An infrared distance sensor looks out through a smoked pane. The pane reflects some of the sensor's own light straight back, and the sensor then sees an obstacle that isn't there. We need a light barrier between the two.

The sensor's lens face is 22 x 12 mm with 2 mm corners. Its emitter and receiver are 8 mm windows, 10 mm apart, centred on that face. The pane stands 2.1 mm in front, give or take 0.2 mm, as it is slightly curved and leans a little. At assembly the pane comes from 2 mm further off and is pushed straight onto the barrier.

It must stay on the sensor when the pane is removed, and keep dust out of the gap. Quantity: 1,000 a year.

The gap varies, so the barrier must be soft and a little too thick. I use black self-adhesive foam, 3 mm thick. In a 2.1 mm gap it is squeezed by 30%, so it still touches where the pane curves away.

The outline copies the lens face, 22 x 12 mm with 2 mm corners, which makes it easy to place by eye. Two 8 mm holes leave both windows free. Between them stands a web 2 mm wide at its narrowest, and that web stops the reflected light. The rim is also 2 mm at its narrowest, and shuts out dust.

A steel-rule die cuts the outline and both holes in one stroke. The die is cheap, so it suits even this small number. The adhesive holds the gasket on the sensor when the pane comes away.

The model, in build123d:

```python
"""Sensor gasket. Black foam from the lens to the pane: its web keeps the pane's reflection of the emitter out of the receiver."""

from build123d import *

LENS_SIZE = (22, 12)
LENS_CORNER_R = 2
APERTURE_D = 8
APERTURE_PITCH = 10
GASKET_T = 3
BOTH = (-1, 1)
APERTURES = [(s * APERTURE_PITCH / 2, 0) for s in BOTH]

with BuildPart() as gasket:
    with BuildSketch():
        RectangleRounded(*LENS_SIZE, LENS_CORNER_R)
        with Locations(*APERTURES):
            Circle(APERTURE_D / 2, mode=Mode.SUBTRACT)
    extrude(amount=GASKET_T)

result = gasket.part
```
